If the electronic limits of our robot's elbow fail, a lug on the upper arm runs into a horn. We want a cheap part on the horn that takes the blow once and is then replaced. There are two per arm, one for each direction: 600 a year.

The horn's face is flat, square to the blow, 47.5 mm from the joint's axis, and has an M3 thread in its middle. The lug's flat face is 24 mm from it at first touch. Within 7.5 mm of the thread's axis the space is free.

The blow brings 112 J, and the joint may turn 17° further, which is 14 mm here. The horn stands 15 kN. The motor's peak torque and the arm's weight together, 249 N m, must leave no mark. Expect grease and some damp.

A rubber pad of this size can't take up 112 J in 14 mm, and a spring would throw the arm back. A thin steel cup that folds up avoids both faults, and its force stays nearly even.

I turn it from soft, hot-rolled S235: Ø10 outside, 1.25 mm wall, 24 mm long to fill the gap. Its section is π/4 × (10² − 7.5²) = 34.4 mm². The wall yields at 34.4 × 235 = 8.1 kN. The rim that meets the lug has a 0.3 mm chamfer, which leaves π/4 × (9.4² − 7.5²) = 25.2 mm², so it yields first, at 25.2 × 235 = 5.9 kN. That is still above the 249 / 0.0475 = 5.2 kN that the cup must bear unmarked, but a larger chamfer would use up the margin.

Folding is estimated at 9 kN on average, so 14 mm takes up 126 J. The first fold peaks at about 12 kN, below the horn's 15. These forces need a crush test.

The floor is 2 mm thick with a 3.4 mm hole. The M3 screw's head sits inside the cup and ends 5 mm from the horn, while the folded cup is still 10 mm long. Zinc keeps off rust.

The model, in FreeCAD:

```python
"""J3 stop buffer."""

import FreeCAD as App
import Part
from FreeCAD import Vector

CLEARANCE = {3: 3.4, 4: 4.5, 5: 5.5, 6: 6.6, 8: 9, 10: 11}


def broken(profile):
    """A profile with its corners (r, z, chamfer) cut."""
    out = []
    for before, here, after in zip([profile[-1], *profile], profile, [*profile[1:], profile[0]]):
        corner = Vector(here[0], 0, here[1])
        if len(here) > 2:
            out += [corner + (Vector(p[0], 0, p[1]) - corner).normalize() * here[2] for p in (before, after)]
        else:
            out.append(corner)
    return out


def spun(profile):
    """A profile (r, z), revolved about z."""
    points = broken(profile)
    face = Part.Face(Part.makePolygon(points + [points[0]]))
    return face.revolve(Vector(0, 0, 0), Vector(0, 0, 1), 360)


BUFFER_FLOOR = 2
buffer = (10, 1.25, 24)  # the stop's crush cups: diameter, wall, length


def buffer_profile(buffer):
    d, wall, length = buffer
    return [(CLEARANCE[3] / 2, 0), (d / 2, 0, 0.3), (d / 2, length, 0.3), (d / 2 - wall, length), (d / 2 - wall, BUFFER_FLOOR), (CLEARANCE[3] / 2, BUFFER_FLOOR)]


profile = buffer_profile(buffer)

result = spun(profile)
Part.show(result)
```
